This is the soft part of a left artificial foot, 200 a year, which fills a size 43 shoe about 265 mm long and 84 mm wide inside and bends at every step of a 100 kg wearer. From the foot bolt's axis at floor level, it surrounds a stiff keel 34 mm wide that runs from 34 mm behind to 132 mm ahead, with its forefoot underside 31 mm up and its top at 82 mm under an ankle plate; a belting strip, 44 x 3 mm, lies under the keel, 3 mm off the axis toward the outer side, and reaches 182 mm ahead, with a 4 mm hole 168 mm ahead for the tip of a post in the mould. A separate soft wedge cushions the heel below 58 mm, a bolt with a 30 mm washer goes in from below, and the shoe's insole is about 27 mm up at the heel and 18 mm at the ball, where toe-off brings 1,000 N.

The foot must bend at the toes, hold the keel without play and fill a shoe. I mould it in rubber straight round keel and belting, so that it grips them and needs no fastening.

The outside follows the shoe's inside, and the sole its insole, which builds in the heel rise. The top is flat at 82 mm for the ankle plate, with a 3 mm radius round its edge. Under the belting, 10 mm of rubber cushions the ball of the foot.

The heel is left open from side to side. A separate wedge can then be softer than the rubber that bends at the toes.

A 31 mm well lets the washer and a key through to the bolt. The belting would drift in the mould if its front end were free, so a post of the mould holds it 168 mm ahead and leaves a 7 mm hole in the sole.

The model, in CadQuery:

```python
"""Foot body."""

import math
import cadquery as cq

FOOT_TOP = 82
LOZENGE, LOZENGE_END, LOZENGE_SIDE = 66, 8, 21  # the ankle plate: length, end radius, side radius
BOLT_WELL = 31
KEEL_W, KEEL_BOSS, KEEL_SEAT, KEEL_ROOT, KEEL_INSTEP = 34, 4, 52, 6.5, 30
KEEL_TIP, KEEL_UNDER, KEEL_NOSE = 132, 31, (2, 6)  # it reaches the ball of the foot, and ends round above and below
KEEL = [(-24, 78), (37, 78), (68, 52), (KEEL_TIP, 39), (KEEL_TIP, KEEL_UNDER), (49, KEEL_UNDER), (17, KEEL_SEAT), (-17, KEEL_SEAT), (-34, 58), (-34, 64), (-27, 78)]
BELTING_X, BELTING_Y, BELTING_W, BELTING_THICK = (58, 182), 3, 44, 3
TOE_PIN_X = 168
TOE_POST = 7
FOOT_EDGE = 3  # the radius round the foot's top
HEEL_WEDGE = [(-17, KEEL_SEAT), (-34, 58), (-75, 58), (-75, 15), (2, 15), (0, 38)]  # it fills the heel from side to side
SOLE_LINE = [(-95, 29), (-40, 27), (20, 24), (80, 19), (130, 18), (175, 23), (220, 34)]  # the shoe's insole, on which the foot rests: about 9 higher at the heel than at the ball
FOOT = [(-63, -3, 3, 33, 2), (-61, -12, 12, 44, 2), (-56, -20, 20, 59, 2.2), (-47, -27, 27, 75, 2.4), (-33, -32, 32, 91, 2.5), (-15, -34, 34, 106, 2.6), (8, -34, 34, 113, 2.6), (30, -31, 34, 101, 2.5), (50, -29, 36, 81, 2.4),
        (72, -30, 40, 68, 2.3), (100, -33, 45, 57, 2.3), (130, -36, 47, 49, 2.4), (160, -33, 43, 46, 2.4), (182, -25, 34, 44, 2.3), (194, -16, 22, 41, 2.1), (200, -6, 10, 36, 2), (201.5, -1, 5, 33, 2)]
SHOE_WAIST = 15


def smooth(rows, at):
    """A table's row at any value of its first column, on curves that never overshoot."""
    k = min(max(sum(row[0] <= at for row in rows) - 1, 0), len(rows) - 2)

    def rate(i, column):
        sides = [(b[column] - a[column]) / (b[0] - a[0]) for a, b in zip(rows[max(i - 1, 0):i + 1], rows[max(i - 1, 0) + 1:i + 2])]
        before, after = sides[0], sides[-1]
        return 2 * before * after / (before + after) if before * after > 0 else 0

    span = rows[k + 1][0] - rows[k][0]
    t = (at - rows[k][0]) / span
    return [(1 + 2 * t) * (1 - t) ** 2 * rows[k][c] + t * (1 - t) ** 2 * span * rate(k, c) + t * t * (3 - 2 * t) * rows[k + 1][c] + t * t * (t - 1) * span * rate(k + 1, c) for c in range(1, len(rows[0]))]


def spread(start, end, count):
    return [start + (end - start) * k / (count - 1) for k in range(count)]


def levels(rows, start, end, count):
    """Places along the foot at even steps of a table's outline: closer where its sizes change fast."""
    fine = spread(start, end, 400)
    run = [0]
    for a, b in zip(fine, fine[1:]):
        run.append(run[-1] + math.hypot(b - a, max(abs(q - p) for p, q in zip(smooth(rows, a)[:4], smooth(rows, b)[:4]))))
    return [smooth(list(zip(run, fine)), s)[0] for s in spread(0, run[-1], count)]


def way(angle):
    return cq.Vector(math.cos(math.radians(angle)), math.sin(math.radians(angle)))


def ring(points):
    return cq.Wire.assembleEdges([cq.Edge.makeSpline(points, periodic=True, parameters=list(range(len(points) + 1)))])


def lozenge(inset, z):
    side, end, reach = LOZENGE_SIDE - inset, LOZENGE_END - inset, LOZENGE / 2 - LOZENGE_END
    slant = math.degrees(math.acos((side - end) / reach))
    near, far = way(slant) * side, way(slant) * end + cq.Vector(reach, 0)
    return (
        cq.Workplane("XY", origin=(0, 0, z))
        .moveTo(-near.x, near.y)
        .threePointArc((0, side), (near.x, near.y))
        .lineTo(far.x, far.y)
        .threePointArc((reach + end, 0), (far.x, -far.y))
        .lineTo(near.x, -near.y)
        .threePointArc((0, -side), (-near.x, -near.y))
        .lineTo(-far.x, -far.y)
        .threePointArc((-reach - end, 0), (-far.x, far.y))
        .close()
    )


def slab(low, high):
    """All that lies between two lines of the side view."""
    under, over = ([(x, smooth(line, x)[0]) for x in spread(line[0][0], line[-1][0], 46)] for line in (low, high))
    return (
        cq.Workplane("XZ")
        .spline(under)
        .lineTo(*over[-1])
        .spline(over[-2::-1], includeCurrent=True)
        .close()
        .extrude(70, both=True)
    )


def level(z):
    return [(SOLE_LINE[0][0], z), (SOLE_LINE[-1][0], z)]


def foot_skin():
    """The foot's shape."""
    sections = []
    for x in levels([row[:4] for row in FOOT], FOOT[0][0], FOOT[-1][0], 44):
        right, left, top, fullness = smooth(FOOT, x)
        wide = (left - right) / 2
        high = top - SHOE_WAIST
        turns = [(math.cos(t), math.sin(t)) for t in spread(-math.pi / 2, 1.5 * math.pi, 33)[:-1]]
        shape = [(c, s, (abs(c) ** fullness + abs(s) ** fullness) ** (-1 / fullness)) for c, s in turns]
        sections.append(ring([cq.Vector(x, (left + right) / 2 + wide * c * r, SHOE_WAIST + high * s * r) for c, s, r in shape]))
    return cq.Workplane(obj=cq.Solid.makeLoft(sections))


def keel_boss():
    """The part of the keel that comes through the foot's skin, under the ankle plate."""
    z = FOOT_TOP - KEEL_BOSS
    width = cq.Workplane("XY", origin=(KEEL[0][0], 0, z)).box(LOZENGE, KEEL_W, KEEL_BOSS, centered=(False, True, False))
    return lozenge(1, z).extrude(KEEL_BOSS).intersect(width)


def heel_room():
    """The open heel that the mould leaves in the foot, from side to side."""
    return cq.Workplane("XZ").polyline(HEEL_WEDGE).close().extrude(50, both=True)


def foot_outside():
    return (
        foot_skin()
        .intersect(slab(SOLE_LINE, level(FOOT_TOP)))
        .faces(">Z")
        .edges()
        .fillet(FOOT_EDGE)
    )


def keel_room():
    """The keel before it is drilled: the room that it takes in the foot."""
    room = cq.Workplane("XZ", origin=(0, KEEL_W / 2, 0)).polyline(KEEL).close().extrude(KEEL_W)
    for (x, z), radius in ((KEEL[2], KEEL_INSTEP), (KEEL[6], KEEL_ROOT), *zip(KEEL[3:5], KEEL_NOSE)):
        room = room.edges(cq.selectors.NearestToPointSelector((x, 0, z))).fillet(radius)
    return room.union(keel_boss())


BELTING_Z = KEEL_UNDER - BELTING_THICK


def belting_room():
    start, end, half = BELTING_X[0], BELTING_X[1], BELTING_W / 2
    return (
        cq.Workplane("XY", origin=(0, BELTING_Y, BELTING_Z))
        .moveTo(start, -half)
        .lineTo(end - half, -half)
        .threePointArc((end, 0), (end - half, half))
        .lineTo(start, half)
        .close()
        .extrude(BELTING_THICK)
    )


def sole_hollows():
    """The bolt's well, and the hole that the mould's post leaves under the belting."""
    well = cq.Workplane("XY").circle(BOLT_WELL / 2).extrude(KEEL_SEAT)
    post = cq.Workplane("XY").center(TOE_PIN_X, BELTING_Y).circle(TOE_POST / 2).extrude(BELTING_Z)
    return well.union(post)


result = (
    foot_outside()
    .cut(keel_room())
    .cut(belting_room())
    .cut(heel_room())
    .cut(sole_hollows())
)
```
